The tail of a cargo drone needs a lid that sheds rain and sun from its boards and cables, 200 a year, from a mould without slides. From the craft's middle, with s aft and z up from the floor, it fits over side beams with outer faces at x ±180 and tops at z 540, clears arm hinges on those faces from s 196 to 312, leaves a battery bay open between x ±130 up to s 231, is screwed to a crossbeam face at s 235 (M4 at x ±110, z 532), and meets a lower tray that ends at z 446, with M4 inserts at x ±126, z 484 in its aft wall. A battery socket of 86 x 42 mm comes up through it at s 263 to z 585, with a foam seal lying on a shoulder at z 571.5, a 12 mm button sits at x 72, s 264, two antennas of 26 mm diameter rise at x ±159, s 262 to z 628, and cables arch up to z 560.

Sunlight and rain point to ASA, moulded with a 2.8 mm wall and 1 degree of draft. The mould opens straight up and down, so the four screw holes in upright walls are drilled afterwards.

Round the socket the roof is a flat ledge at z 577. Its underside squeezes the 4 mm seal to 2.7 mm; only behind the socket, where the roof begins to climb, does the squeeze fade to nothing across the seal's 5 mm width. The button sits on the same ledge. Over each antenna stands a horn, 43 mm wide where it leaves the roof and 36 at the top, closed at z 636. It leaves at least 2.6 mm round the antenna and 5 mm above it.

The cover is 374 mm wide, and its skirt comes down to z 446, level with the tray's underside. Two prongs run forward beside the battery bay over the beams. The openings for beams and hinges have edges that lean 3 degrees, so the mould's halves shut on a slope instead of scraping. Inside corners have fillets of half the wall.

On both sides of the ledge, between x 90 and 108, the roof climbs steeply toward the horns. With its inside offset only lengthwise and in height, the wall there would be only about 1.2 mm thick. The inside of these two flanks therefore lies 1.8 mm further outboard, which brings them to 2.8 mm.

The part in CadQuery (millimetres):

```python
"""Rear cover."""

from math import acos, radians, sin, tan
import cadquery as cq

BEAM_X = 165
BEAM_W = 30
BEAM_H = 64
BEAM_Z = 508
BEAM_IN, BEAM_OUT = BEAM_X - BEAM_W / 2, BEAM_X + BEAM_W / 2
BEAM_TOP = BEAM_Z + BEAM_H / 2
PORT_Z = 24
ANTENNA_AT = (159, 262)
SKIRT_Z, COVER_WALL, DRAFT, BAY_WALL_S, PRONG_X, LAP_Z, SKIRT_S = 446, 2.8, 1, 232, 146.6, 526, 315
COVER_FILLET, SHUT_OFF = COVER_WALL / 2, 3  # inside corners; the edges of openings lean so that the mould's halves shut on a slope
# A row's last number is the share of the wall by which its inside moves inboard; -0.65 moves it 1.8 outboard, so that the steep flanks beside the ledge are 2.8 thick
REAR_ROWS = ((56, 56, 577, 286, 297, 585, 328, 578, 359, 556, 363, 0), (90, 90, 577, 280, 293, 591, 324, 582, 359, 556, 363, -0.65),
             (108, 108, 577, 226, 246, 598, 296, 596, 363, 557, 367, -0.65), (146, 146, 577, 216, 238, 600, 296, 596, 363, 557, 367, 0.3),
             (180, 180, 576, 216, 238, 597, 288, 592, 336, 556, 340, 0.7), (187, 187, 571, 218, 240, 588, 284, 584, 326, 552, 330, 1))
REAR = dict(rows=REAR_ROWS, valleys=(90,), ridges=(146, 180), prong=177, notch=(153, BEAM_TOP + 1), radii=(4, 6, 8, 30, 9), ears=(126, -126))
HORN_D, HORN_FOOT_D, HORN_FOOT_Z, HORN_TOP = 36, 46, 580, 636
SOCKET_S = 263
SOCKET = (86, 42)
BUTTON_AT, COVER_SCREW_X = (72, 264), 110
EAR_Z = 484
BLEND = 2  # to each side of a shallow crease in a moulding
CLEAR = {4: 4.5}
BOTH = (1, -1)


def about(corners):
    """Each corner (x, y, radius) with the unit vectors toward its two neighbours."""
    points = [cq.Vector(c[0], c[1]) for c in corners]
    return [(p, (points[k - 1] - p).normalized(), (points[(k + 1) % len(points)] - p).normalized(), c[2] if len(c) > 2 else 0)
            for k, (p, c) in enumerate(zip(points, corners))]


def outline(corners):
    """A wire with straight sides and rounded corners."""
    ends, edges = [], []
    for p, back, on, r in about(corners):
        half = acos(back.dot(on)) / 2
        ends.append((p + back * (r / tan(half)), p + (back + on).normalized() * (r / sin(half) - r), p + on * (r / tan(half))) if r else (p, p, p))
    for (a, middle, b), following in zip(ends, ends[1:] + ends[:1]):
        if a != b:
            edges.append(cq.Edge.makeThreePointArc(a, middle, b))
        if b != following[0]:
            edges.append(cq.Edge.makeLine(b, following[0]))
    return cq.Wire.assembleEdges(edges)


def inset(corners, by):
    """The corners of an anticlockwise outline whose sides are moved inward."""
    moved = []
    for p, back, on, r in about(corners):
        way = 1 if on.cross(back).z > 0 else -1
        q = p + (back + on).normalized() * (way * by / sin(acos(back.dot(on)) / 2))
        moved.append((q.x, q.y, max(r - way * by, 0.5) if r else 0))
    return moved


def oblong(x0, x1, y0, y1, r=0):
    return [(x0, y0, r), (x1, y0, r), (x1, y1, r), (x0, y1, r)]


def between(a, b, share):
    """The sizes that lie part of the way from a to b."""
    return [p + (q - p) * share for p, q in zip(a, b)]


def lofted(section, rows, creases):
    """A solid that runs straight from each row's section to the next; at the rows named it bends through a blend."""
    runs, blends = [[]], []
    for k, row in enumerate(rows):
        if k in creases:
            a, b = (between(row, other, BLEND / abs(other[0] - row[0])) for other in (rows[k - 1], rows[k + 1]))
            blends.append(cq.Solid.makeLoft([section(r) for r in (a, between(row, between(a, b, 0.5), 0.5), b)]))
            runs[-1].append(a)
            runs.append([b])
        else:
            runs[-1].append(row)
    first, *rest = [cq.Solid.makeLoft([section(row) for row in run], True) for run in runs] + blends
    return first.fuse(*rest).clean().Solids()[0]


def drafted(corners, z0, z1, angle=DRAFT):
    """The outline at z0, narrowing toward z1."""
    levels = (z0, corners), (z1, inset(corners, abs(z1 - z0) * tan(radians(angle))))
    return cq.Workplane(obj=cq.Solid.makeLoft([outline(c).moved(cq.Location(cq.Vector(0, 0, z))) for z, c in levels], True))


def peg(at, d0, z0, z1, angle=DRAFT):
    """A round boss or core pin, d0 across at z0 and narrowing toward z1."""
    height = z1 - z0
    return cq.Workplane(obj=cq.Solid.makeCone(d0 / 2, d0 / 2 - height * tan(radians(angle)), height, cq.Vector(*at, z0), cq.Vector(0, 0, 1)))


def new_edges(whole, *parts):
    """The edges of the whole that run along no edge of its parts."""
    old = cq.Compound.makeCompound([edge for part in parts for edge in part.edges().vals()])
    return [edge for edge in whole.edges().vals()
            if old.distance(cq.Vertex.makeVertex(*edge.positionAt(0.4).toTuple())) > 0.01]


def joined(radius, body, *others):
    """One solid, filleted where the others meet the body."""
    whole = body
    for other in others:
        whole = whole.union(other)
    return whole.newObject(new_edges(whole, body, *others)).fillet(radius)


def notched(radius, body, notch, above):
    """The body less a notch, filleted along the notch's rim above that height."""
    whole = body.cut(notch)
    return whole.newObject([edge for edge in new_edges(whole, body, notch) if edge.Center().z > above]).fillet(radius)


def row_profile(row, wall):
    """A lengthwise section of the cover, as s and z; it runs on below the hem."""
    ledge, step, *roof, hem = row[2:-1]
    crest, back, brow = zip(roof[::2], roof[1::2])
    low, start, r = SKIRT_Z - 12, REAR["prong"], REAR["radii"]
    foot = hem + (hem - brow[0]) * (SKIRT_Z - low) / (brow[1] - SKIRT_Z)
    profile = inset([(start - 2.5, low), (foot, low), (*brow, r[4]), (*back, r[3]), (*crest, r[2]), (step, ledge, r[1]), (start + 1, ledge, r[0])], wall)
    return [(s, z, radius and max(radius, 2)) for s, z, radius in profile]


def row_x(row, s, z, wall):
    x = row[0] + (row[1] - row[0]) * (s - 300) / 170 - wall * row[-1]
    return x - (z - SKIRT_Z) * tan(radians(DRAFT)) * row[0] / BEAM_OUT


def cover_section(row, wall):
    """The profile of a row in its place; a row with negative x lies on the left."""
    side = 1 if row[0] > 0 else -1
    row = (side * row[0], *row[1:])
    origin, along, up = (cq.Vector(side * row_x(row, s, z, wall), s, z) for s, z in ((0, 0), (1, 0), (0, 1)))
    along, up = along - origin, up - origin
    plane = cq.Plane(origin, along, along.cross(up))
    flat = []
    for s, z, r in row_profile(row, wall):
        p = plane.toLocalCoords(origin + along * s + up * z)
        flat.append((p.x, p.y, r))
    return outline(flat).moved(plane.location)


def cover_body(wall):
    """The cover's skin, or with a wall the room under it."""
    rows = [*((-x, *rest) for x, *rest in reversed(REAR["rows"])), *REAR["rows"]]
    creases = [k for k, row in enumerate(rows) if abs(row[0]) in REAR["ridges" if wall else "valleys"]]
    body = cq.Workplane(obj=lofted(lambda row: cover_section(row, wall), rows, creases))
    lean = (LAP_Z - 420) * tan(radians(DRAFT))
    bay = drafted(inset(oblong(-PRONG_X, PRONG_X, 100, BAY_WALL_S, 3), lean - wall), 420, 650, -DRAFT)
    if wall:  # fillets along both sides, and round the bay
        body = body.faces("<X or >X").edges().filter(lambda edge: edge.Center().z > SKIRT_Z).fillet(COVER_FILLET)
        body = notched(COVER_FILLET, body, bay, above=SKIRT_Z)
    else:
        body = body.cut(bay)
    top, foot = HORN_D / 2 - wall, HORN_FOOT_D / 2 - wall  # antenna horns
    horn = (
        cq.Workplane("XZ")
        .polyline([(0, HORN_FOOT_Z - 4 * wall), (foot, HORN_FOOT_Z - 4 * wall), (top, HORN_TOP - wall), (0, HORN_TOP - wall)])
        .close()
        .revolve(360, (0, 0, 0), (0, 1, 0))
        .faces(">Z")
        .edges()
        .fillet(7 - wall)
    )
    horns = [horn.translate((k * ANTENNA_AT[0], ANTENNA_AT[1], 0)) for k in BOTH]
    return body.union(horns[0]).union(horns[1]) if wall else joined(COVER_FILLET, body, *horns)


def cover_openings():
    """What is left open for frame and hinges, each from its top edge down, then the socket's window and the button's hole."""
    reach, (notch_s, notch_z) = BEAM_OUT + 12, REAR["notch"]
    cuts = [drafted(oblong(-reach, reach, 150, SKIRT_S - 4), LAP_Z, 420, -SHUT_OFF)]
    for k in BOTH:
        cuts.append(drafted(oblong(*sorted((k * (BEAM_IN - 0.2), k * (reach - 1))), 152, SKIRT_S - 3), BEAM_TOP, LAP_Z - 20, -SHUT_OFF))
        cuts.append(drafted(oblong(*sorted((k * (BEAM_OUT - 1), k * (reach + 1))), notch_s, SKIRT_S), notch_z, 420, -SHUT_OFF))
    x, y = SOCKET[0] / 2 + 0.7, SOCKET[1] / 2 + 0.7
    cuts.append(drafted(oblong(-x, x, SOCKET_S - y, SOCKET_S + y, 9), 570, 580))
    return cuts + [peg(BUTTON_AT, 12.3, 570, 580, 0.6)]


def ear_places():
    """Where the skirt is screwed to the lower shell: points on its inside."""
    _, (s0, z0, _), (s1, z1, _), *_ = row_profile(REAR_ROWS[3], COVER_WALL)
    s = s0 + (s1 - s0) * (EAR_Z - z0) / (z1 - z0)
    return [(x, s, EAR_Z) for x in REAR["ears"]]


def cover_holes():
    """Drilled for M4, each from the outside: over the crossbeam, and in the skirt."""
    bay = [(cq.Vector(k * COVER_SCREW_X, BAY_WALL_S, BEAM_Z + PORT_Z), cq.Vector(0, 1, 0)) for k in BOTH]
    return bay + [(cq.Vector(x, s + COVER_WALL + 0.15, z), cq.Vector(0, -1, 0)) for x, s, z in ear_places()]


part = cover_body(0).cut(cover_body(COVER_WALL))
part = part.cut(cq.Workplane(origin=(0, 300, SKIRT_Z - 50)).box(500, 500, 50, centered=(True, True, False)))
for opening in cover_openings():
    part = part.cut(opening)
for at, along in cover_holes():
    part = part.cut(cq.Workplane(obj=cq.Solid.makeCylinder(CLEAR[4] / 2, COVER_WALL + 2, at - along, along)))

result = part
```
